- Sits on the end of one stator tooth and guides the wire round it; at one end of the stack it also carries the connection board.
- Datum: the stack's end face and the motor's axis.
- Tooth: 4 mm wide, from radius 14.3 to 24 mm; teeth 30° apart.
- The stack has a 1.5 mm hole behind each tooth at radius 25.1 mm.
- Stator bore: radius 13.1 mm, to be kept clear for the rotor.
- Frame: radius 26.5 mm at the tighter end.
- Coil: 0.6 mm wire, built up to 3.9 mm thick at the outer end.
- Slot liners stand 2 mm out of the stack along both flanks.
- Winding tension pulls the turns towards the tooth; later epoxy is poured round them.
- 200 V, frame at 90 °C, flame-retardant.
- 1.2 million a year, one for each end of twelve teeth.

The wire must turn round the tooth without touching steel and without sliding off, so the piece is a saddle between two cheeks. At 1.2 million a year it is moulded, in flame-retardant PBT with 30% glass, which stays stiff when hot.

The saddle is as wide as the tooth and 2.5 mm high, just above the liners' ends, with its upper edges rounded to 0.5 mm for the wire. The thickest turns reach 2.5 + 3.9 = 6.4 mm, so the cheeks are 6.5 mm high and the board rests on them clear of the copper.

The inner cheek begins at radius 13.2 mm, behind the stator's bore. A foot runs out to 26.1 mm and leaves just under 0.3 mm to the frame at its corners. A 1.4 mm peg in the stack's hole places the piece until the coil ties it down. The mould parts at the face on the stack.

The model, in build123d:

```python
"""Tooth insulator. A saddle for the end turns between two cheeks; z = 0 lies on the stack, and the tooth points along x."""

from build123d import *

LEAD_IN = 0.3
DRAFT = 1
TOOTH_WIDE = 4
TOOTH_NECK = 14.3
TOOTH_ROOT = 24
SLOT_R = 0.5
PEG_RADIUS = 25.1
PEG_D = 1.4
PEG_LONG = 1.5
SADDLE_HIGH, CHEEK_HIGH, CHEEK_T = 2.5, 6.5, 1.1
INNER_CHEEK_WIDE, OUTER_CHEEK_WIDE, FOOT_WIDE, FOOT_TO = 6.4, 11, 5, 26.1
UP = (Align.CENTER, Align.CENTER, Align.MIN)
DOWN = (Align.CENTER, Align.CENTER, Align.MAX)

with BuildPart() as insulator:
    with Locations(((TOOTH_NECK + TOOTH_ROOT) / 2, 0)):
        Box(TOOTH_ROOT - TOOTH_NECK + CHEEK_T, TOOTH_WIDE, SADDLE_HIGH, align=UP)
    fillet(insulator.edges().filter_by(Axis.X).group_by(Axis.Z)[-1], SLOT_R)
    with Locations(((TOOTH_ROOT + FOOT_TO) / 2, 0)):
        Box(FOOT_TO - TOOTH_ROOT, FOOT_WIDE, SADDLE_HIGH, align=UP)
    with BuildSketch():
        with Locations((TOOTH_NECK - CHEEK_T / 2, 0)):
            RectangleRounded(CHEEK_T, INNER_CHEEK_WIDE, 0.3)
        with Locations((TOOTH_ROOT + CHEEK_T / 2, 0)):
            RectangleRounded(CHEEK_T, OUTER_CHEEK_WIDE, 0.3)
    extrude(amount=CHEEK_HIGH, taper=DRAFT)
    with Locations((PEG_RADIUS, 0)):
        Cylinder(PEG_D / 2, PEG_LONG, align=DOWN)
    chamfer(insulator.faces().sort_by(Axis.Z)[0].edges(), LEAD_IN)

result = insulator.part
```
